In the pivot of an indoor wall light, this part makes about half of the drag that holds the shade at any angle, the whole pivot needing 0.1 to 0.4 N m. It lies on the inside of the shade's painted end wall, centred by a 17.2 mm sleeve that stands 1.8 mm out from that wall, and a fixed steel shim, 15 mm bore and 21 mm outside, presses on it with 35 N at 2.0 mm from the wall. An identical piece at the light's other end has no spring but must catch on a fixed hexagon, 22 mm across flats, when a pulled cord loads it with about 20 N; there is flat room 48 mm across, and 40,000 are needed a year.

Steady drag without grease calls for a plastic face on the steel shim. The washer is polyester, PET, cut from 2 mm strip on a steel-rule die, so the stock sets the thickness and no mould is needed. At 2 mm it stands 0.2 mm beyond the sleeve, and the shim bears on it alone.

The bore is 17.4 mm, 0.1 mm clear of the sleeve all round. The outside is 24 mm, wider than both the shim and the flats of the hexagon, so it catches there fully when the cord is pulled.

The shim touches it between 17.4 and 21 mm, at a mean radius of 9.6 mm. With a friction of 0.25 that gives 35 × 0.25 × 9.6 = 84 N mm, or 0.08 N m, about half of a 0.17 N m pivot. The pressure is low: 35 N on 109 mm², or 0.3 MPa.

The model, in CadQuery:

```python
"""Friction washer."""

import cadquery as cq

WASHER_D, WASHER_BORE, WASHER_T = 24, 17.4, 2  # outside, bore and thickness
outside = WASHER_D
bore = WASHER_BORE
height = WASHER_T

result = cq.Workplane("XY").circle(outside / 2).circle(bore / 2).extrude(height)
```
